- The stiff core of a robotic mower's front bumper: it takes a bump from 15.5 kg at 0.34 m/s, on the nose or one corner, and passes it to two sliding guides. Allow 500 N.
- Datum: the guides' seating plane, the centreline and the ground.
- Guides: 174 mm to each side, height 153, each pulled up by an M6 screw from behind.
- In front, a 5 mm rubber skin is bonded on. Its inside is an arch that reaches 61 mm ahead of the datum at the centre, with corners about 183 to each side.
- Two brass charging pins with M5 studs sit on the centreline at heights 125 and 162, shoulders 60 ahead.
- An infrared unit seats 50 ahead at height 180: two 6 mm eyes 16 apart, two screws 38 apart.
- The body behind lies 20 ahead at the centre. The bumper moves back 6 mm.
- Outdoors; 8,000 a year.

Between guides 348 mm apart, 500 N on the nose gives up to 500 × 348 / 4 = 43 N m. A plain 3.5 mm wall, taken as a flat strip 90 mm high, would see over 200 MPa and crack. So four level ribs tie the arch from side to side, about 28 mm deep at the nose. Together with the wall they bring it down to about 18 MPa, which ABS can take.

The ribs lie 9 mm over and under each charging pin, which leaves room for nuts and leads. They are 2.7 mm thick at the wall. On a visible surface that would show as sink marks, but here rubber covers it.

At each guide a 15 mm boss, braced by a gusset, holds a brass M6 insert 12 mm long, because this screw must keep the whole guide clamped. The blow itself goes through the boss's face. The insert's seat is 8 mm wide, which is about what the usual M6 insert needs: 7 mm would leave only 0.5 mm of brass outside the thread. The boss keeps 3.5 mm of ABS round the brass. The infrared unit's screws form their own thread. Everything faces rearward and tapers that way, so the part comes straight off its core. The rear edges keep 8 mm from the body along the stroke, so one corner can go through the full stroke alone.

The part in build123d (millimetres):

```python
"""Bumper carrier. x runs forward from the mower's drive axle, so the guides' seating plane lies at x = 378; y runs left from the centreline, z up from the ground."""

import functools
import math
from build123d import *

SIDES = (1, -1)
ROOT_R = 0.75
NOSE_PLAN, NOSE_DRAFT = [(-250, 262, 0), (270, 262, 0), (272, 204, 8), (375, 159, 10), (408, 0, 460)], 0.7  # the seam to the bumper, at the lip's height
LIP_Z = 215  # the height at which NOSE_PLAN is drawn
BUMPER_GAP = 8
BUMPER_PLAN = [(200, 246, 0), (300, 235, 90), (400, 187, 9), (486, 0, 410)]
BUMPER_Z, BUMPER_DRAFT, BUMPER_TOP_Z, BUMPER_TOP_TILT, BUMPER_TOP_SLOPE, NOSE_X = 107, 1, 200, 7, 16.5, 444
SKIN_T, CARRIER_T, BUMPER_EDGE_R = 5, 3.5, 10
PIN_Z = (125, 162)
PIN_D = 8
PIN_SEAT_X = 438
PIN_NUT_X = 432
EYE_Z = 180
EYE_Y = 8
EYE_D = 6
EYE_SEAT_X = 428
EYE_SCREW_Y = 19
CARRIER_RIBS_Z, CARRIER_RIB_Y = [z + 9 * s for z in PIN_Z for s in SIDES], 195
CARRIER_RIB_T = (1.6, 2.4)  # in the middle and at the ends, abreast of the guides' seats; the draft makes it 2.7 at the wall
GUIDE_Y = 174
GUIDE_Z = 153
GUIDE_SEAT_X = 378
TUB_Y = 160
INSERT_L = 12
PILOT = {4.8: 4.2, 4.2: 3.35, 2.9: 2.3, 2.2: 1.75}  # holes for thread-forming screws
BOSS_D = {4.8: 9.6, 4.2: 8.4, 2.9: 6.4, 2.2: 4.6}
CUT = Mode.SUBTRACT


def tan(degrees):
    return math.tan(math.radians(degrees))


def both(half):
    return [*half, *((x, -y, r) for x, y, r in reversed(half) if y)]


def box_plan(x0, x1, y0, y1, r=0):
    return [(x0, y0, r), (x1, y0, r), (x1, y1, r), (x0, y1, r)]


def outline(plan, z=0, inset=0):
    """The closed wire of a plan, at height z, moved inward by inset."""
    if sum(a[0] * b[1] - a[1] * b[0] for a, b in zip(plan, plan[1:] + plan[:1])) < 0:
        plan = plan[::-1]
    spots, corners, edges = [Vector(x, y, z) for x, y, _ in plan], [], []
    for k, spot in enumerate(spots):
        come, go = (spot - spots[k - 1]).normalized(), (spots[(k + 1) % len(spots)] - spot).normalized()
        turn = math.atan2(come.cross(go).Z, come.dot(go))
        inward = Vector(0, 0, 1).cross(come + go).normalized()
        spot = spot + inward * inset / math.cos(turn / 2)
        r = max(plan[k][2] - math.copysign(1, turn) * inset, 0.6) if plan[k][2] else 0
        reach = r * math.tan(abs(turn) / 2)
        corners.append((spot - come * reach, spot + inward * math.copysign(r / math.cos(turn / 2) - r, turn), spot + go * reach, r))
    for (start, middle, end, r), following in zip(corners, corners[1:] + corners[:1]):
        edges += [*([Edge.make_three_point_arc(start, middle, end)] if r else []), Edge.make_line(end, following[0])]
    return Wire(edges)


def prism(plan, z0, z1, draft=0, inset=0):
    """A plan at z0 carried to z1; a positive draft narrows it on the way."""
    if not draft:
        return Solid.extrude(Face(outline(plan, z0, inset)), (0, 0, z1 - z0))
    return Solid.make_loft([outline(plan, z0, inset), outline(plan, z1, inset + abs(z1 - z0) * tan(draft))], ruled=True)


def cone(x, y, z0, z1, d, draft=0):
    """A round of diameter d at z0 carried to z1; a positive draft narrows it on the way."""
    place = Plane((x, y, z0), x_dir=(1, 0, 0), z_dir=(0, 0, z1 - z0))
    if not draft:
        return Solid.make_cylinder(d / 2, abs(z1 - z0), place)
    return Solid.make_cone(d / 2, d / 2 - abs(z1 - z0) * tan(draft), abs(z1 - z0), place)


def spur(y, z, x0, x1, d, draft=0):
    """The same, lying along x."""
    return Plane.YZ * cone(y, z, x0, x1, d, draft)


def across(view, y0, y1, draft=0):
    """A side view of (x, z, corner radius) carried from y0 to y1; a positive draft narrows it on the way."""
    return Plane.XZ * prism(view, -y0, -y1, draft)


def pair(shape):
    return [shape, shape.mirror(Plane.XZ)]


def boss(x, y, top, foot, screw):
    return cone(x, y, top, foot, BOSS_D[screw], -0.6)


def insert_room(x, y, mouth, floor, thread, length):
    """The room of a knurled brass insert, and the hole behind it that its pin leaves."""
    end = mouth + math.copysign(length, floor - mouth)
    return cone(x, y, mouth, end, thread + 2) + cone(x, y, end, floor, 0.8 * thread, 0.55)


def creases(shape, hollow=True, keep=lambda spot: True):
    """The sharp inside edges of a shape, or its sharp outside ones, that keep picks by their middles."""
    met, found = {}, []
    for face in shape.faces():
        for edge in (edge for edge in face.edges() if edge.length > 0.01):
            spot = edge.position_at(0.5)
            normal = face.normal_at(spot)
            other = met.setdefault(edge, normal)
            if other.dot(normal) < 0.8 and (other.cross(normal).dot(edge.tangent_at(0.5)) > 0) == hollow and keep(spot):
                found.append(edge)
    return found


def nose(inset):
    return prism(both(NOSE_PLAN), 65, 305, NOSE_DRAFT, inset - (LIP_Z - 65) * tan(NOSE_DRAFT))


@functools.cache
def bumper_body(inset):
    """Upright sides, a rounded edge that falls toward the nose, and a top that rises inward from it."""
    plan, fall = both(BUMPER_PLAN), tan(BUMPER_TOP_TILT)
    sloping = Matrix([[1, 0, 0, 0], [0, 1, 0, 0], [-fall, 0, 1, BUMPER_TOP_Z + NOSE_X * fall], [0, 0, 0, 1]])
    turn = 90 - BUMPER_TOP_SLOPE - BUMPER_DRAFT
    # The edge's section, as (inward, up) from the plan and from the slope.
    normals = [Vector(-1, 0).rotate(Axis.Z, -BUMPER_DRAFT - turn * k / 4) for k in range(5)]
    centre = Vector((BUMPER_TOP_Z - BUMPER_Z) * tan(BUMPER_DRAFT), 0) - normals[2] * BUMPER_EDGE_R / math.cos(math.radians(turn / 2))
    arc = [centre + normal * (BUMPER_EDGE_R - inset) for normal in normals]
    *edge, top = (outline(plan, spot.Y, spot.X).transform_geometry(sloping) for spot in [*arc, arc[-1] + Vector(1, tan(BUMPER_TOP_SLOPE)) * 36])
    bottom = outline(plan, 80, inset - (BUMPER_Z - 80) * tan(BUMPER_DRAFT))
    bands = [Shell.make_loft([bottom, edge[0]], ruled=True), Shell.make_loft(edge), Shell.make_loft([edge[-1], top], ruled=True)]
    return Solid(Shell([Face(bottom), *(face for band in bands for face in band.faces()), Face(top)]))


def bumper_trim():
    """What is cut away to keep the bumper clear of the body behind it and of the ground."""
    return [Pos(BUMPER_GAP) * nose(-0.2), across([(160, 50, 0), (480, 50, 0), (480, BUMPER_Z - 0.6, 0), (160, BUMPER_Z + 5, 0)], -290, 290)]


def carrier_rib(z):
    middle, end = CARRIER_RIB_T
    half = [(-middle / 2, 0, 0), (-end / 2, CARRIER_RIB_Y, 0), (end / 2, CARRIER_RIB_Y, 0), (middle / 2, 0, 0)]
    return Plane.YZ * prism([(y, z + dz, r) for dz, y, r in both(half)], GUIDE_SEAT_X + 1, NOSE_X, -0.55)


seat_x = GUIDE_SEAT_X
gusset = across([(seat_x + 1, GUIDE_Z - 7, 0), (seat_x + 1, GUIDE_Z + 7, 0), (seat_x + 22, GUIDE_Z + 42, 0), (seat_x + 22, GUIDE_Z - 42, 0)], TUB_Y, 190)
gusset &= Plane.YZ * prism(box_plan(GUIDE_Y - 1.2, GUIDE_Y + 1.2, 100, 210), seat_x, seat_x + 23, -0.6)
with BuildPart() as room:
    add(bumper_body(SKIN_T + CARRIER_T))
    add([carrier_rib(z) for z in CARRIER_RIBS_Z], mode=CUT)
    fillet(creases(room.part, False, lambda spot: BUMPER_Z < spot.Z < EYE_Z and spot.X > seat_x + 2), ROOT_R)
    add([spur(GUIDE_Y * s, GUIDE_Z, seat_x, 450, 15, -0.6) for s in SIDES], mode=CUT)
    add([spur(0, z, PIN_NUT_X, 450, 11, -1) for z in PIN_Z], mode=CUT)
    add([Plane.YZ * boss(EYE_SCREW_Y * s, EYE_Z, EYE_SEAT_X, 450, 2.9) for s in SIDES], mode=CUT)
    add(pair(gusset), mode=CUT)
with BuildPart() as carrier:
    add(bumper_body(SKIN_T + 0.05))
    add(room.part, mode=CUT)
    for cutter in bumper_trim():
        add(cutter, mode=CUT)
    add([Plane.YZ * insert_room(GUIDE_Y * s, GUIDE_Z, seat_x, seat_x + 18, 6, INSERT_L) for s in SIDES], mode=CUT)
    add([spur(0, z, 420, 450, 5.3) + spur(0, z, PIN_SEAT_X, 450, PIN_D + 0.4) for z in PIN_Z], mode=CUT)
    add([spur(EYE_Y * s, EYE_Z, 420, 450, EYE_D + 0.4) for s in SIDES], mode=CUT)
    add([spur(EYE_SCREW_Y * s, EYE_Z, EYE_SEAT_X, EYE_SEAT_X + 7.8, PILOT[2.9]) for s in SIDES], mode=CUT)

result = carrier.part
```
